The nose of a spraying drone holds its flight electronics and needs a removable cover, 600 a year. From the frame's centre at arm height, y forward and z up: the equipment stands between y = 184 and 300, 200 mm wide up to z = 54 and about 94 mm wide up to z = 104, including the satellite antenna on top. Leads loop over the frame's front beam from y = 181 to 318, as far as z = 47 and x = ±167; two antenna leads climb on to z = 74 at x = ±125, short leads in front of the equipment reach z = 100 at y = 306, and a power module low on the floor reaches y = 322. Behind it a tank that lifts straight out reaches y = 167. Before the tank, between x = -145 and 145, a bulkhead closes the bay up to z = 43; the foam on its front face starts at y = 174 and is 5 mm thick, to be squeezed to about 3 mm by the cover's back. Foam lies on the frame's plates at z = 33, 3 mm thick, to be squeezed to 2 mm, and on a floor 4 mm thick, to be squeezed to 2.6 mm. That floor is at z = -30 and rises 9° from y = 280. The plates end at y = 281, and foam on the frame's front corners reaches y = 290, for the cover to press on where it steps down. Strips and antennas on the frame leave 353 mm between them for the cover's width. M4 threads are at x = ±153, y = 187, and a separate black panel closes the tip at y = 400; it is glued to the cover, and two M3 screws through it into a tab of the floor hold the tip down. It meets sun, chemicals, rotor wash and a hose.

The antenna looks up through this cover, so it has to be plastic, and ASA stands up to the sun. A formed sheet would be cheaper to tool, but the rim has to meet foam within fractions of a millimetre and needs bosses, so I mould it with a 2.5 mm wall.

The shell is 352 mm wide and starts at y = 176, 9 mm clear of the tank. A narrow hump rises to z = 130 over the antenna, and the sides stay low. The rim runs over the frame's plates at z = 35 and then steps down to the floor.

Each M4 screw sits in a recess open to the rear, with a boss below that touches the plate and sets the foam's squeeze. Walls have 1° of draft. The step and the tip's window lean 3°, because there the two halves of the mould shut on each other.

The part in build123d (millimetres):

```python
"""Front canopy."""

import math
from functools import cache
from build123d import *

CLEAR = {3: 3.4, 4: 4.5, 5: 5.5, 8: 8.5}  # clearance holes for M3 to M8 screws
DRAFT = 1
SHUT_OFF = 3  # the lean of the open edges of a moulding, along which cavity and core shut on each other
BEAM_H = 60
BEAM_TOP = BEAM_H / 2
PLATE_T = 3
DECK = BEAM_TOP + PLATE_T
GUIDE_SCREWS = [(153, 187), (167, 187)]
WALL, CANOPY_W, CANOPY_STEP, CANOPY_EDGE = 2.5, 176, 286, 5
CANOPY_BLEND = WALL / 2  # the radius in the inside corners of a recess; their outsides have one wall more
NOSE_Y = 400
HOOD_FROM = 176
HOOD_PLAN = [(CANOPY_W, HOOD_FROM, 7), (CANOPY_W, 305, 40), (131, NOSE_Y, 30)]
HOOD_ROOF = [(190, -100), (190, 55), (118, 85, 150), (63, 96, 9), (42, 130, 12)]
HOOD_RIDGE = [(160, 0), (300, 0), (420, -64)]
TRAY_T = 2
TRAY_BEND = 280
TRAY_SLOPE = 9
GASKET_GAP = 2.6
RIM = DECK + 2
RIM_BOSS = 8
NOTCH = (68, 52)


def sin(angle):
    return math.sin(math.radians(angle))


def cos(angle):
    return math.cos(math.radians(angle))


def tan(angle):
    return math.tan(math.radians(angle))


def both_sides(points):
    """The right half of an outline, completed by its mirror image."""
    return [*points, *[(-x, y, *r) for x, y, *r in reversed(points)]]


def outline(points, inset=0):
    """A face through corners (x, y) or (x, y, radius), moved inward by inset."""
    spots = [Vector(p[0], p[1]) for p in points]
    if sum(a.cross(b).Z for a, b in zip(spots, spots[1:] + spots[:1])) < 0:
        return outline(points[::-1], inset)
    bends, edges = [], []
    for i, point in enumerate(points):
        come, go = (spots[i] - spots[i - 1]).normalized(), (spots[(i + 1) % len(spots)] - spots[i]).normalized()
        turn = math.atan2(come.cross(go).Z, come.dot(go))
        tip = spots[i] + Vector(-come.Y - go.Y, come.X + go.X) * (inset / (1 + come.dot(go)))
        radius = max(point[2] - inset * math.copysign(1, turn), 0.3) if len(point) > 2 else 0
        reach = radius * math.tan(abs(turn) / 2)
        bends.append((tip - come * reach, come, tip + go * reach))
    for i, (start, come, end) in enumerate(bends):
        if (start - bends[i - 1][2]).length > 1e-6:
            edges.append(Edge.make_line(bends[i - 1][2], start))
        if (end - start).length > 1e-6:
            edges.append(Edge.make_tangent_arc(start, come, end))
    return Face(Wire(edges))


def level(z, points, inset=0):
    return Pos(0, 0, z) * outline(points, inset)


def drafted(points, z0, z1, inset=0, angle=DRAFT):
    """Two sections for a loft that narrows from z0 to z1."""
    return [level(z0, points, inset), level(z1, points, inset + abs(z1 - z0) * tan(angle))]


def facing(point, way=(0, 0, 1)):
    """A place whose z axis points out of a face."""
    return Plane(origin=point, z_dir=way).location


def above(points, z):
    return [facing((x, y, z)) for x, y in points]


def below(points, z):
    return [facing((x, y, z), (0, 0, -1)) for x, y in points]


def holes(places, d, depth):
    with Locations(*places):
        Cylinder(d / 2, depth, align=(Align.CENTER, Align.CENTER, Align.MAX), mode=Mode.SUBTRACT)


def posts(places, d, height):
    with Locations(*places):
        Cylinder(d / 2, height, align=(Align.CENTER, Align.CENTER, Align.MIN))


AHEAD = (0, 1, 0)


def tray_z(y):
    """Height of the top of the floor, a bent tray, where it slopes up toward the canopy's tip."""
    return -BEAM_TOP + (y - TRAY_BEND) * tan(TRAY_SLOPE)


def tip_face(y):
    """The leaning end face of a canopy, from its middle at the height of the floor's underside."""
    z = tray_z(y) - TRAY_T
    return Plane(origin=(0, y - (z + BEAM_TOP) * tan(DRAFT), z), x_dir=(-1, 0, 0), z_dir=(0, cos(DRAFT), sin(DRAFT))).location


def canopy_walls(plan, inset):
    return drafted(both_sides(plan), -BEAM_TOP - 20, 140, inset - 20 * tan(DRAFT))


def roof_edges(body):
    """The edge all round where walls and roof meet."""
    edges = [e for f in body.faces() if abs(f.normal_at().Z) < 0.05 for e in f.edges()]
    return [e for e in edges if edges.count(e) == 1 and e.center().Z > 0]


@cache
def under_canopy():
    """What lies below the rim: it runs over the corner plates, then steps down to the tray."""
    y, z = CANOPY_STEP + 1, tray_z(CANOPY_STEP + 1) + GASKET_GAP
    rim = [(100, RIM), (y - (RIM - z) * tan(SHUT_OFF), RIM), (y, z), (480, tray_z(480) + GASKET_GAP), (480, -120), (100, -120)]
    with BuildPart() as under:
        extrude(Plane.YZ * outline(rim), 260, both=True)
    return under.part


def tip_notch(y):
    """The window behind the black panel."""
    (width, height), foot = NOTCH, -5
    return tip_face(y) * Pos(0, 0, -6) * outline(both_sides([(width / 2 + (height - foot) * tan(SHUT_OFF), foot), (width / 2, height, 8)]))


HOOD_SCREWS = both_sides(GUIDE_SCREWS[:1])


@cache
def hood_body(inset):
    with BuildPart() as body:
        loft(canopy_walls(HOOD_PLAN, inset), ruled=True)
        with BuildLine(Plane.YZ) as ridge:
            FilletPolyline(*HOOD_RIDGE, radius=40)
        sweep(Plane.XZ.offset(-HOOD_RIDGE[0][0]) * outline(both_sides(HOOD_ROOF), 1.06 * inset), ridge.line, normal=AHEAD, mode=Mode.INTERSECT)
        fillet(roof_edges(body), CANOPY_EDGE - inset)
        for x, y in HOOD_SCREWS:  # recesses for the screws, open toward the tank
            plan, floor, before = [(x - 4.5, y - 30), (x + 4.5, y - 30), (x + 4.5, y + 4.5, 4), (x - 4.5, y + 4.5, 4)], RIM + WALL - 1.4 * inset, body.part
            recess = loft(drafted(plan, floor, 100, -inset, -DRAFT), ruled=True, mode=Mode.SUBTRACT)
            fillet([e for e in new_edges(before, recess, combined=body.part) if e.center().Z > floor + 1], CANOPY_BLEND + WALL - inset)
    return body.part


@cache
def make_front_canopy():
    with BuildPart() as canopy:
        add(hood_body(0))
        add(hood_body(WALL), mode=Mode.SUBTRACT)
        add(under_canopy(), mode=Mode.SUBTRACT)
        extrude(tip_notch(NOSE_Y), 12, mode=Mode.SUBTRACT)
        posts(above(HOOD_SCREWS, DECK), RIM_BOSS, RIM - DECK)
        holes(below(HOOD_SCREWS, DECK), CLEAR[4], RIM + WALL - DECK)
    return canopy.part


result = make_front_canopy()
```
